On the side of a robot's wrist, a reducer stands open with its screw heads and end wall. Close it off against dust, water jets and knocks from battery packs.

Heights are from the fork's machined outer face, radii from the reducer's axis.

- The fork's face is round, 244 mm across, but runs on toward the tool. It has an O-ring groove between 229 and 236 mm diameter.
- The reducer's flange is 221 mm in diameter and 22 mm high. On it stand twelve M10 screw heads, on a 202 mm circle, up to 32 mm.
- Above the flange, the reducer's body is 182 mm across, up to 40 mm. Its end wall is 171 mm across and reaches 46 mm.
- Four M5 threads, 14 mm deep, are free in the flange's top, on the same 202 mm circle and midway between screw heads.
- No drive load passes through this part, but it swings past bins and should not catch on them.

The shape is a shallow dome, 64 mm high and 244 mm across like the fork's face, with rounded shoulders that slide off an edge. I cast it in A356 in sand: it is light, and thick enough to take knocks. Turning then finishes only the rim and the bore.

A 221 mm bore centres it on the reducer's flange. The rim left outside is 11.5 mm wide, which covers the O-ring groove and presses the ring flat.

Inside, a ledge at 34 to 35 mm passes at least 2 mm above the screw heads. The roof's underside is at 55 mm, clear of the end wall. Four holes for M5 screws go through the ledge. Their seats are sunk to 40 mm, so 5 mm of metal lies under each head, and the heads stay out of the way of passing edges. The holes open into the space inside, so a copper sealing washer, 5 mm by 9 mm and 1 mm thick, goes under each head to keep water out. The roof is 7 mm thick in the middle.

The part in CadQuery (millimetres):

```python
"""Wrist cover."""

import cadquery as cq

STOCK = 3  # left on the machined faces of castings
LEAD_IN = 0.5
CLEAR = {3: 3.4, 4: 4.5, 5: 5.8, 6: 6.6, 8: 9, 10: 11, 12: 13.5, 16: 17.5, 20: 22, 24: 26}

REDUCER_OUTSIDE, REDUCER_CASE_CIRCLE = 221, 202
WRIST_R = 122
DRUM_HEIGHT, DRUM_GRIP = 64, 40


def outline(points):
    """A sketch through corners (x, y) or rounded corners (x, y, radius)."""
    corners = [p[:2] for p in points]
    sketch = cq.Sketch().polygon([*corners, corners[0]])
    for x, y, radius in (p for p in points if len(p) > 2):
        sketch = sketch.vertices(cq.selectors.NearestToPointSelector((x, y, 0))).fillet(radius).reset()
    return sketch


def cast_wrist_cover():
    profile = outline([
        (0, DRUM_HEIGHT - 9),
        (76, DRUM_HEIGHT - 9, 10),
        (92, 46, 4),
        (93, 35),
        (106, 35),
        (107.5, -STOCK),
        (WRIST_R, -STOCK),
        (WRIST_R - 2, 46, 16),
        (84, DRUM_HEIGHT, 12),
        (72, DRUM_HEIGHT),
        (68, DRUM_HEIGHT - 2),
        (0, DRUM_HEIGHT - 2),
    ])
    return cq.Workplane("XZ").placeSketch(profile).revolve(360, (0, 0, 0), (0, 1, 0))


base = cq.Workplane("XY")
grip = cq.Workplane("XY", origin=(0, 0, DRUM_GRIP))

result = (
    cast_wrist_cover()
    # machined joint face
    .copyWorkplane(base)
    .circle(WRIST_R + 3)
    .cutBlind(-(STOCK + 0.5))
    # bore for the reducer, with its lead-in
    .copyWorkplane(base)
    .circle(REDUCER_OUTSIDE / 2)
    .cutBlind(34)
    .faces("<Z")
    .edges(cq.selectors.RadiusNthSelector(0))
    .chamfer(LEAD_IN)
    # counterbored clearance holes for the drum's screws
    .copyWorkplane(grip)
    .polarArray(REDUCER_CASE_CIRCLE / 2, 0, 360, 4)
    .circle(10 / 2)
    .cutBlind(18.5)
    .copyWorkplane(grip)
    .polarArray(REDUCER_CASE_CIRCLE / 2, 0, 360, 4)
    .circle(CLEAR[5] / 2)
    .cutBlind(-9)
)
```
